This pinion drives the output wheel of a winch servo and carries the highest tooth load in it: 163 N at stall on 6 V. The output wheel has 32 teeth, module 0.5, profile shift -0.35, at 10.75 mm centres. With the pinion's lower end as z = 0, the wheel's teeth reach from just below that to z = 3.4. A steel wheel, 2.2 mm thick, turns with the pinion at z = 4.1 to 6.3 and brings in 0.48 N m. Inside goes a bearing bush of 3 mm outside diameter, with a flange 3.5 mm across and 0.5 thick at the upper end that may not stand proud. It runs greased at about 200 rpm; 20,000 are needed a year.

At 10.75 mm centres and module 0.5 the two gears have 43 teeth together, so this one has 11. The +0.35 shift matches the output wheel's, and is also what 11 teeth need to escape undercut: (17 - 11) / 17 = 0.35.

Few teeth and 163 N mean high flank pressure. I use 16MnCr5 with the working teeth case-hardened, over a tough core. The roots lie on 4.6 mm, which leaves 0.8 mm of steel round the 3 mm bore. That bore is ground after hardening, so the bush fits true.

The upper 2.2 mm is turned down to 5.9 mm over the tips. Its shortened teeth key the steel wheel, which is pressed on as far as the shoulder. A counterbore 3.6 mm across and 0.5 mm deep sinks the bush's flange flush.

The blank is turned from bar and hobbed in one pass over the full 6.3 mm.

CAD program (build123d, mm):

```python
"""Third pinion."""

from math import acos, cos, pi, radians, sin, tan
from build123d import *

PINION_3 = (0.5, 11, 0.35)
PRESSURE_ANGLE = 20


def tip_d(gear):
    module, teeth, shift = gear
    return module * (teeth + 2 + 2 * shift)


def root_d(gear):
    module, teeth, shift = gear
    return module * (teeth - 2.5 + 2 * shift)


LEAD_IN = 0.3
BREAK = 0.1
FACE_3 = 2.2
PINION_3_L = 6.3
STUB_3_D = 5.9
BUSH_D, BUSH_FLANGE_D, BUSH_FLANGE_T = 3, 3.5, 0.5  # in the third pinion, with its flange sunk in the stub


def turned(profile):
    """The solid of a closed (diameter, z) profile."""
    with BuildPart() as p:
        with BuildSketch(Plane.XZ):
            Polygon(*[(d / 2, z) for d, z in profile], align=None)
        revolve(axis=Axis.Z)
    return p.part


def polar(r, angle):
    return r * cos(angle), r * sin(angle)


def half_tooth(gear, r, backlash=0):
    """Half the angle that an involute tooth takes up at radius r."""
    module, teeth, shift = gear
    a = radians(PRESSURE_ANGLE)
    b = acos(min(1, module * teeth / 2 * cos(a) / r))
    return (pi / 2 + 2 * shift * tan(a) - backlash / module) / teeth + tan(a) - a - tan(b) + b


def toothed(gear, backlash=0):
    """Outline of a spur gear with round roots, one tooth on +x."""
    module, teeth, _ = gear
    root, tip = root_d(gear) / 2, tip_d(gear) / 2
    start = max(root + module / 4, module * teeth / 2 * cos(radians(PRESSURE_ANGLE)))
    radii = [start + (tip - start) * (k / 4) ** 1.5 for k in range(5)]
    halves = [half_tooth(gear, r, backlash) for r in radii]
    with BuildLine() as tooth:
        for side in (-1, 1):
            Spline(*[polar(r, side * h) for r, h in zip(radii, halves)])
        ThreePointArc(polar(tip, -halves[-1]), (tip, 0), polar(tip, halves[-1]))
        ThreePointArc(polar(start, halves[0]), polar(root, pi / teeth), polar(start, 2 * pi / teeth - halves[0]))
    outline = Face(Wire([edge.rotate(Axis.Z, 360 * k / teeth) for k in range(teeth) for edge in tooth.edges()]))
    return outline if outline.normal_at().Z > 0 else -outline


def stepped_blank(d, length, bore, stub_d=None, stub_l=0, mouth=LEAD_IN):
    """A pinion before hobbing, or a bush. Its stub, at the upper end, is pressed in as far as the shoulder; the bore's lead-in is at that end too."""
    nose = [(d, length - stub_l), (stub_d, length - stub_l), (stub_d, length - LEAD_IN), (stub_d - LEAD_IN, length)] if stub_d else [(d, length - BREAK), (d - 2 * BREAK, length)]
    return [(bore, 0), (d - 2 * BREAK, 0), (d, BREAK), *nose, (bore + 2 * mouth, length), (bore, length - mouth)]


def pinion_3_blank(bore):
    """Counterbored for the flange of its bush."""
    sink, floor = BUSH_FLANGE_D + BREAK, PINION_3_L - BUSH_FLANGE_T
    return [*stepped_blank(tip_d(PINION_3), PINION_3_L, bore, STUB_3_D, FACE_3)[:-2], (sink, PINION_3_L), (sink, floor), (bore, floor)]


blank = pinion_3_blank(BUSH_D)
gear = PINION_3
backlash = 0
socket = None

with BuildPart() as p:
    add(turned(blank))
    face = max(z for d, z in blank if d > root_d(gear))
    with BuildSketch():
        Circle(tip_d(gear))
        add(toothed(gear, backlash), mode=Mode.SUBTRACT)
    extrude(amount=face, mode=Mode.SUBTRACT)
    if socket:
        with BuildSketch():
            Polygon(*socket, align=None)
        extrude(amount=max(z for d, z in blank), mode=Mode.SUBTRACT)

result = p.part
```
